A heavy robot's turret may turn a full circle and must then be stopped by this piece, which the turret pushes along a fixed guide to the end of its slot. The guide is 25 mm thick and lies on a flat floor; its slot is 76.6 mm wide for the first 8.3 mm above the floor and 64.3 mm wide above that. A polyurethane tube, 64 mm outside, 43.5 mm bore and 70 mm long, has to sit on the piece from 26 to 96 mm above the floor. The turret's striker meets the tube from 37 mm above the floor upwards, 316 mm from the turning axis, with up to 12,250 N m behind it. It works among dust and oil, and 300 are needed a year.

The striker pushes with 12,250 / 0.316 = 38.8 kN, so this is a short, thick post. All its sections are round, which makes it a plain turning job from 80 mm bar in C45.

The foot is 76 mm across and 8 mm high. It slides under the guide's step with 0.3 mm to spare and can't lift out. The 64 mm body runs in the upper slot and ends at 26 mm, 1 mm above the guide, so the tube rests on the dog and doesn't drag on the guide.

The pin is 44 mm across, which grips the 43.5 mm bore. The force acts about 40 mm above its root: 38,800 x 40 / 8,360 = 186 MPa, well below the yield of about 305 MPa. A harder crash bends the pin, and the dog is then replaced. Blackening is enough protection on an oiled sliding part.

The part in build123d (millimetres):

```python
"""Stop dog."""

from collections import namedtuple
from build123d import *

Round = namedtuple("Round", "start outside inside cones", defaults=[(), ()])  # a turned shape: rows of (diameter, up to z); long lead-ins as (side, z, across, along)
OUT, IN = 1, -1
EDGE = 0.5  # lead-in chamfer of turned pieces
DOG = Round(0, [(76, 8), (64, 26), (44, 96)])
X = Vector(1, 0, 0)
Y = Vector(0, 1, 0)
HERE = Location()
CUT = Mode.SUBTRACT


def facing(origin, z, x):
    return Plane(origin, x, z).location


def end(shape):
    return shape.outside[-1][1]


SIDE = facing((0, 0, 0), -Y, X)  # sketches in (x, z), seen from -y


def outline(points):
    """A polygon; a third number rounds that corner."""
    with BuildSketch() as flat:
        Polygon(*[p[:2] for p in points], align=None)
        for x, y, *radius in points:
            if radius:
                fillet(flat.vertices().sort_by_distance((x, y, 0))[0], radius[0])
    return flat.sketch


def turned(profile, at=HERE, mode=Mode.ADD):
    """Revolves points (r, z) about the frame's z."""
    revolve(at * SIDE * outline(profile), Axis.Z.located(at), mode=mode)


def contour(shape):
    """The outside and the inside of a turned shape as points (r, z), with lead-in chamfers; grooves and screw holes keep sharp edges."""
    sides, cones = [], {(side, z): size for side, z, *size in shape.cones}
    for rows, out in ((shape.outside, OUT), (shape.inside or [(0, end(shape))], IN)):
        starts, points = [shape.start] + [z for _, z in rows], []
        near = [-out * 1000, *(d for d, _ in rows), -out * 1000]
        groove = [False, *(z1 - z0 < 4.2 and out * (near[k] - d) > 0 < out * (near[k + 2] - d) for k, ((d, z1), z0) in enumerate(zip(rows, starts))), False]
        for k, ((d, z1), z0) in enumerate(zip(rows, starts)):
            for z, way, j in ((z0, 1, k), (z1, -1, k + 2)):
                across, along = cones.get((out, z), (EDGE, EDGE))
                chamfered = d > (0 if out > 0 else 15) and out * (d - near[j]) > 3 * EDGE and z1 - z0 > 3 * EDGE and not groove[j]
                points += [(d / 2 - out * across, z), (d / 2, z + way * along)][::way] if chamfered else [(d / 2, z)]
        sides.append(points)
    return sides


def lathe(shape, at=HERE, mode=Mode.ADD):
    outside, inside = contour(shape)
    turned(outside + inside[::-1], at, mode)


def bore_holes(patterns):
    for holes in patterns:
        with Locations([holes.at * Pos(*p, -holes.depth / 2) for p in holes.points]):
            Cylinder(holes.d / 2, holes.depth, mode=CUT)


shape = DOG
holes = ()

with BuildPart() as piece:
    lathe(shape)
    bore_holes(holes)

result = piece.part
```
